This gasket keeps hose water out of the underside of a robot's base, where a 2.5 mm sheet steel cover closes a round opening of 250 mm. It lies in a rebate round the opening, 260 mm across and 1.2 mm deep, which is open toward the middle; the cover bears on the metal outside the rebate and is held by eight M4 screws on a 270 mm circle. Traces of grease may reach it, nothing moves against it, the cover comes off for service, and 400 are needed a year.

The rebate sets how far the cover can close, so at the screws thickness alone decides the squeeze. A 2 mm sheet of soft closed-cell NBR foam in a 1.2 mm rebate is pressed by 40% there, and the cover still seats metal to metal, whatever the screws are tightened to.

Between the screws a solid ring would fall short. They are 106 mm apart, and a 1.5 mm sheet of solid NBR of 60 Shore A, pressed by 20%, pushes back with about 1.1 MPa, or 5 N on each millimetre of the ring. A 20 mm strip of the cover's rim, held at two screws, would bow by 5 × 106⁴ / (384 × 210 000 × 26) = 0.3 mm, which is all the squeeze there is. The rubber eases as the cover bows, so about half is left midway, some 10%, and less with a thin sheet. The foam pushes back with less than 1 N/mm, so the cover bows by less than 0.06 mm, and at least 37% is left midway. Foam takes a set in time, but even if it keeps half of its 0.8 mm squeeze, it still stands 0.4 mm out of the rebate when the cover comes off.

I use NBR because grease may reach it. The foam gives in its own cells, so it hardly gets wider when it gets thinner. The ring is 259.4 mm outside, which leaves 0.3 mm to the rebate's wall all round, and 250 inside, flush with the opening. That is room enough, and what little bulge there is can also go inward, where nothing confines it.

The screws stand outside the ring, so it needs no holes and no water path leads through it. That leaves a plain ring 4.7 mm wide, cut from sheet on a steel-rule die. The die is cheap enough for 400 a year, and the cover holds the ring in its rebate without glue.

The model, in OpenSCAD:

```openscad
// Bottom gasket.

$fn = 360;

FLOOR_OPENING = 250;
FLOOR_FOAM_T = 2;         // soft closed-cell NBR foam, squeezed 40% in its 1.2 mm rebate
REBATE_W = 5;
GASKET_PLAY = 0.3;

FLOOR_GASKET_D = FLOOR_OPENING + 2 * (REBATE_W - GASKET_PLAY);

linear_extrude(FLOOR_FOAM_T)
    difference() {
        circle(d = FLOOR_GASKET_D);
        circle(d = FLOOR_OPENING);
    }
```
